We need a rib that carries a carrier's push from a mount plate into a square beam, on a loader attachment. Two ribs share each plate, so each takes 4 kN, directed forward.

Datum is the beam's lower rear corner; u runs forward and v up, square to the beam. The beam is a tube, 100 mm square with 4 mm walls and 8 mm outside corner radii. The plate's front face is at u = −55, from v = −70 to v = 94. The push acts at v = 45 or v = −44, depending on the carrier. The ground is 73 mm below the datum and 49 mm below the beam's lower front corner; stay clear of it.

Yearly need: 4,000. The rib is welded to both neighbours and works in mud.

The awkward case is the lower push, 44 mm below the beam. A rib on the beam's rear face alone would tend to peel off there, so this one also runs 70 mm forward under the beam and is welded on two faces.

It is 10 mm S355, laser cut. Its inner corner has a 7 mm radius, which clears the beam's 8 mm corner. Under that corner the rib is about 42 mm deep: 4,000 × 44 / (10 × 42² / 6) = 60 MPa, even if all the bending passes there.

The rear face's seam ends at v = 92, where the beam's upper corner begins to curve, so the whole seam lies on flat wall. The lower edge rises toward the toe, which ends 14 mm high and keeps its distance from the ground.

CAD program (FreeCAD, mm):

```python
"""Mount rib. x is u, and y is v + 24: the origin lies 24 mm below the datum."""

import FreeCAD as App
import Part
from FreeCAD import Vector

THICK = 10
BEAM = 100
NOTCH_R = 7
LOW_WALL = 4
LOW_V = 24
MOUNT_U = -65
MOUNT_RIB_V = (-30, 114)
MOUNT_RIB_TOE, MOUNT_RIB_TOE_H = 70, 14

rear, (low, high) = MOUNT_U + THICK, MOUNT_RIB_V
outline = [
    (rear, low), (rear / 2, low), (MOUNT_RIB_TOE, LOW_V - MOUNT_RIB_TOE_H), (MOUNT_RIB_TOE, LOW_V),
    (0, LOW_V), (0, LOW_V + BEAM - 2 * LOW_WALL), (rear, high),
]
points = [Vector(x, y, -THICK / 2) for x, y in outline]
plate = Part.Face(Part.makePolygon(points + points[:1])).extrude(Vector(0, 0, THICK))

notch = Vector(0, LOW_V, 0)
notch_edge = min(plate.Edges, key=lambda e: e.CenterOfMass.distanceToPoint(notch))
plate = plate.makeFillet(NOTCH_R, [notch_edge])

result = plate
Part.show(result)
```
